- Job: close the opening over the battery in a load bed, and carry cargo like the rest of the floor.
- Opening: 580 mm long, 536 wide, corners of 15 mm radius. Datum: its centre.
- Twelve M6 blind nuts stand 3.5 mm proud of the floor. Eight are at x = ±102 and ±307, y = ±285; four at x = ±307, y = ±95.
- A soft foam gasket lies round the opening, on the line of the nuts.
- Two 20 mm square tubes will stiffen it from below, across the bed at x = ±102.
- Two flush handles, with dishes 60 mm long and 120 wide, sit at x = ±220.
- Load: 3 kN spread over it, or 1 kN under one heel or stretcher foot.
- Rain, mud, bare hands. 60 a year.

A heel between the two stiffening tubes is the case that sizes the sheet. Over a span of 205 mm, and with a strip 200 mm wide helping, 1 kN gives 51 N·m and about 170 MPa in 3 mm plate. S355 leaves a factor of two; S235 would leave little.

The lid is a flat laser-cut plate, 648 × 604 mm. It laps the opening by 34 mm all round, so the nuts run down the middle of the lap and the gasket is pressed on both sides of them. The nut heads stop the squeeze at 3.5 mm. The screw holes are 6.6 mm.

Two openings of 60.3 × 120.3 mm take the handle dishes with 0.3 mm of play for welding. The plate is too large to tumble, so its whole outline gets a 0.4 mm chamfer on both faces, where hands lift it. Chamfering the straight edges alone would leave 24 mm of sharp edge round each of the four corners, which can cut a bare hand.

The model, in build123d:

```python
"""Battery hatch. The opening's centre lies at x = 1190, y = 0, and the lid's underside at z = 0."""

import math
from build123d import *

HULL = 3
WELD_PLAY = 0.3  # a cut hole over what is welded into it
EDGE_BREAK = 0.4  # chamfer round the outline of a panel that is too large to tumble
CLEAR = {3: 3.2, 4: 4.5, 6: 6.6, 8: 9, 10: 11, 12: 13, 16: 17, 20: 20.5}
RIVET_HEAD = 13
HATCHES, HATCH_HALF, HATCH_LAP = {"drive": (-30, 800), "battery": (900, 1480)}, 268, 34
SCREW_SPACING = 210
HANDLE, HANDLE_IN = (60, 120, 24), 70
CUT = Mode.SUBTRACT


def hatch_screws(name):
    x0, x1 = HATCHES[name][0] - HATCH_LAP / 2, HATCHES[name][1] + HATCH_LAP / 2
    y = HATCH_HALF + HATCH_LAP / 2
    spans = math.ceil((x1 - x0) / SCREW_SPACING)
    return [(x0 + (x1 - x0) * k / spans, s * y) for k in range(spans + 1) for s in (-1, 1)] + [(x, s * y / 3) for x in (x0, x1) for s in (-1, 1)]


def hatch_handles(name):
    return [(HATCHES[name][0] + HANDLE_IN, 0), (HATCHES[name][1] - HANDLE_IN, 0)]


def holes(d, places):
    with Locations(*places):
        Circle(d / 2, mode=CUT)


def hatch(name, t, frame=False):
    x0, x1 = HATCHES[name]
    with BuildPart() as lid:
        with BuildSketch():
            with Locations(((x0 + x1) / 2, 0)):
                RectangleRounded(x1 - x0 + 2 * HATCH_LAP, 2 * (HATCH_HALF + HATCH_LAP), 15)
                if frame:
                    RectangleRounded(x1 - x0, 2 * HATCH_HALF, 15, mode=CUT)
            with Locations(*hatch_handles(name)):
                RectangleRounded(HANDLE[0] + WELD_PLAY, HANDLE[1] + WELD_PLAY, 10, mode=CUT)
            holes(RIVET_HEAD + 1 if frame else CLEAR[6], hatch_screws(name))
        extrude(amount=t)
    return lid.part


blank = hatch("battery", HULL)

with BuildPart() as panel:
    add(blank)
    rims = [edge for face in panel.faces().filter_by(Plane.XY) for edge in face.outer_wire().edges()]
    chamfer(rims, EDGE_BREAK)  # round the corners too; the handles' openings stay square for their welds

result = panel.part
```
